The brush roller of a cleaning robot is driven by a small motor through three pairs of spur gears, and this part must hold them all in line. Take the motor's axis at its mounting face as datum, x toward the roller, z away from the motor. The motor has a 10 mm boss, 2.6 mm high, and two M2.5 holes at y = ±8. Gears turn on 2 mm pins at x = 10 and 26, which start at z = 0.95, and on the output at x = 37.5, which runs in a 10 × 19 × 5 mm bearing; they fill z = 2.5 to 11.5 and reach 9.6 mm in radius at most. The brush housing's end wall is at z = 0, open to radius 11.4 round the output and from there down to its foot as a slot, 40° from x toward −y, with 2.2 mm screws at (23, −19.7) and (27.4, 22). A cover closes the gears at z = 12. A jam puts 0.19 N m on the output. Hair and grit surround it; 60,000 a year.

Small gears run well only if their centres stay put beside a warm motor. I mould the case in glass-filled PA6 so that motor seat, pin holes and bearing seat come out of one mould and can't be misassembled.

It is a tapering tub, 12 mm deep, with a 2 mm floor and walls that thin from 1.8 mm at the floor to 1.6 mm at the rim. Inside, it is 12.1 mm in radius at the motor, where the two screw heads need the room, and 9.9 mm at the output.

The bearing sits in a boss that goes 4.2 mm through the housing's wall. At radius 11.3 it fits the opening's arch with 0.1 mm to spare and locates the drive on the roller's axis, sideways and upward; the slot is open below, so the mounting screws keep the drive from sinking. A shoulder at its end keeps the bearing in.

The pins stand in blind holes, 1.4 mm deep. Two flat lugs take the mounting screws, 42 mm apart, so a jam loads each with 190 / 42 = 4.5 N. Three bosses outside the gear room take the cover's screws.

The part in FreeCAD (millimetres):

```python
"""Drive case."""

import math

import FreeCAD as App
import Part
from FreeCAD import Vector


def polar(r, angle, about):
    return about + Vector(r * math.cos(math.radians(angle)), r * math.sin(math.radians(angle)), 0)


WALL = 2
DRAFT = 0.6
PLAY = 0.3
SMALL_BOSS, SMALL_PILOT, SMALL_CLEAR = 4.8, 1.75, 2.5  # for 2.2 mm thread-forming screws
PINION = (0.5, 12, 0.3)
ROLLER_TRAIN = [(PINION, (0.5, 28, -0.3)), ((0.5, 28, -0.3), (0.5, 36, 0.3)), (PINION, (0.5, 34, -0.3))]
ROLLER_AXES = [sum(a[0] * (a[1] + b[1]) / 2 for a, b in ROLLER_TRAIN[:k]) for k in range(4)]
INNER_PLANE = 2.5
CASE_H, CASE_WALL = 12, 1.8
GEAR_PIN, GEAR_PIN_Z = 2, 0.95
BEARING, BEARING_Z = (10, 19, 5), -3  # 6800
BEARING_BOSS_R, BEARING_BOSS_Z = 11.3, -4.2
MOTOR_BOSS, MOTOR_THREAD, MOTOR_HOLES = 10, 2.5, [(0, 8), (0, -8)]  # size 365: two M2.5 holes 16 apart
DRIVE_ROOM = (12, 9.8)
DRIVE_EARS, DRIVE_LUGS = [(-15.1, 0), (10, -14.6), (36, 13)], [(23, -19.7), (27.4, 22)]


def discs(d, spots, start, end, draft=DRAFT):
    """A round solid at each spot, from start to end, narrowing by the draft on its way."""
    height = abs(end - start)
    way = Vector(0, 0, 1 if end > start else -1)
    solids = []
    for x, y in spots:
        base = Vector(x, y, start)
        if draft:
            tip = d / 2 - height * math.tan(math.radians(draft))
            solids.append(Part.makeCone(d / 2, tip, height, base, way))
        else:
            solids.append(Part.makeCylinder(d / 2, height, base, way))
    return solids


def belt_shape(a, ra, b, rb, z=0):
    """Two circles and the tangents that join them."""
    a, b = Vector(a[0], a[1], z), Vector(b[0], b[1], z)
    way = math.degrees(math.atan2(b.y - a.y, b.x - a.x))
    spread = math.degrees(math.acos((ra - rb) / a.distanceToPoint(b)))
    up = Vector(0, 0, 1)
    return Part.Wire([
        Part.makeCircle(ra, a, up, way + spread, way - spread + 360),
        Part.makeLine(polar(ra, way - spread, a), polar(rb, way - spread, b)),
        Part.makeCircle(rb, b, up, way - spread, way + spread),
        Part.makeLine(polar(rb, way + spread, b), polar(ra, way + spread, a)),
    ])


def drafted_belt(a, ra, b, rb, start, end):
    """The belt shape drawn from start to end, narrowing by the draft on its way."""
    inset = abs(end - start) * math.tan(math.radians(DRAFT))
    return Part.makeLoft([belt_shape(a, ra, b, rb, start),
                          belt_shape(a, ra - inset, b, rb - inset, end)], True, True)


small, large = DRIVE_ROOM
end = (ROLLER_AXES[3], 0)
pins = [(x, 0) for x in ROLLER_AXES[1:3]]

# outside
lugs = [Part.Face(belt_shape(spot, 3, (spot[0], spot[1] / 2), 4.5)).extrude(Vector(0, 0, WALL))
        for spot in DRIVE_LUGS]
case = drafted_belt((0, 0), small + CASE_WALL, end, large + CASE_WALL, 0, CASE_H)
case = case.multiFuse(lugs
                      + discs(SMALL_BOSS + 0.4, DRIVE_EARS, 0, CASE_H)
                      + discs(2 * BEARING_BOSS_R, [end], 0, BEARING_BOSS_Z)).removeSplitter()

# room for the gears, with the bosses of their pins
case = case.cut(drafted_belt((0, 0), small + 0.1, end, large + 0.1, CASE_H, WALL))
case = case.multiFuse(discs(4.4, pins, WALL, INNER_PLANE - 0.15, 0)).removeSplitter()

cutters = discs(BEARING[1] + PLAY, [end], WALL, INNER_PLANE, 0)  # the bearing's way in, past the nearest pin's boss
cutters += discs(BEARING[1] - 0.005, [end], WALL, BEARING_Z, 0.52)
cutters += discs(BEARING[1] - 3, [end], BEARING_Z, BEARING_BOSS_Z, 0)
cutters += discs(GEAR_PIN + 0.04, pins, INNER_PLANE, GEAR_PIN_Z, 0)
cutters += discs(MOTOR_BOSS + 0.15, [(0, 0)], 0, WALL, 0)
cutters += discs(MOTOR_THREAD + 0.2, MOTOR_HOLES, 0, WALL, 0)
cutters += discs(SMALL_PILOT + 0.08, DRIVE_EARS, CASE_H, 1.5, 0.52)
cutters += discs(SMALL_CLEAR, DRIVE_LUGS, 0, WALL, 0)
for cutter in cutters:
    case = case.cut(cutter)

result = case.removeSplitter()
Part.show(result)
```
